Hold a stereo camera behind the front skin of an automated vehicle. The camera weighs 170 g and is 170 wide, 30 high and 28 deep; two M4 threads in its back are 60 apart on its centre line.

Measure from the camera's back face and from the underside of the 6 mm deck above it. The camera's centre line is 33 below the deck. The deck has two holes for countersunk M4 screws, put in from above, 70 apart and 14 ahead of the back face. The inside of the skin is 30 ahead. A laser scanner's housing stands 13 behind the back face and can't move.

The camera mustn't shift against its windows when the vehicle crosses floor joints. 400 a year, dry indoor use.

With only 13 mm between camera and scanner, nothing can fold backwards. I make an angle from one strip: a plate behind the camera and a foot that turns forward over it, under the deck. Plate and M4 screw heads take 4 + 4 = 8 mm, which leaves 5 to the scanner.

The foot reaches 23 forward, inside the 30 to the skin. It is 4 thick, and the camera's top is 18 below the deck, so 14 mm stays free between them. The deck screws come from above into M4 threads in the foot, so nobody has to hold a nut in that gap.

Laser-cut 5052, 4 mm thick, bent once and anodised, needs no tooling. It is far stiffer than 170 g requires, but the thickness is what gives the foot its threads. The plate is 100 wide and 46 deep, so it backs the camera to within 2 mm of its lower edge.

The model, in FreeCAD:

```python
"""Camera bracket."""

import FreeCAD as App
import Part
from FreeCAD import Vector

DECK_Z = 166
CLEAR = {3: 3.4, 4: 4.5, 5: 5.5, 6: 6.6, 8: 9, 10: 11}
BEND_R = {2: 2, 3: 4, 4: 4, 6: 6}  # inside radius by sheet thickness


def both(x, y):
    return [(x, y), (-x, y)]


def around(centre, spots):
    return [(centre[0] + x, centre[1] + y) for x, y in spots]


BRACKET_SHEET = 4
CAMERA_BACK, CAMERA_SCREW_X, CAMERA_FEET = 337, 30, both(35, 351)
CAMERA_Z = 133
WIDTH = 100


def folded(t, start, corner, end):
    """Section of a sheet with one square bend whose middle line runs through the corners."""
    a = (start - corner).normalize()
    b = (end - corner).normalize()
    diagonal = (a + b).normalize()
    inside = BEND_R[t]
    outside = inside + t
    centre = corner + (a + b) * (inside + t / 2)

    outer = [start - b * (t / 2), centre - b * outside, centre - a * outside, end - a * (t / 2)]
    inner = [end + a * (t / 2), centre - a * inside, centre - b * inside, start + b * (t / 2)]
    edges = [
        Part.LineSegment(outer[0], outer[1]).toShape(),
        Part.Arc(outer[1], centre - diagonal * outside, outer[2]).toShape(),
        Part.LineSegment(outer[2], outer[3]).toShape(),
        Part.LineSegment(outer[3], inner[0]).toShape(),
        Part.LineSegment(inner[0], inner[1]).toShape(),
        Part.Arc(inner[1], centre - diagonal * inside, inner[2]).toShape(),
        Part.LineSegment(inner[2], inner[3]).toShape(),
        Part.LineSegment(inner[3], outer[0]).toShape(),
    ]
    return Part.Face(Part.Wire(edges))


t = BRACKET_SHEET
x0 = -WIDTH / 2
section = folded(t, Vector(x0, -t / 2, -46), Vector(x0, -t / 2, -t / 2), Vector(x0, 23, -t / 2))
bracket = section.extrude(Vector(WIDTH, 0, 0))

holes = []
for x, z in both(CAMERA_SCREW_X, CAMERA_Z - DECK_Z):
    holes.append(Part.makeCylinder(CLEAR[4] / 2, 2 * t, Vector(x, -1.5 * t, z), Vector(0, 1, 0)))
for x, y in around((0, -CAMERA_BACK), CAMERA_FEET):
    holes.append(Part.makeCylinder(4 / 2, 2 * t, Vector(x, y, -1.5 * t)))

result = bracket.cut(holes)
Part.show(result)
```
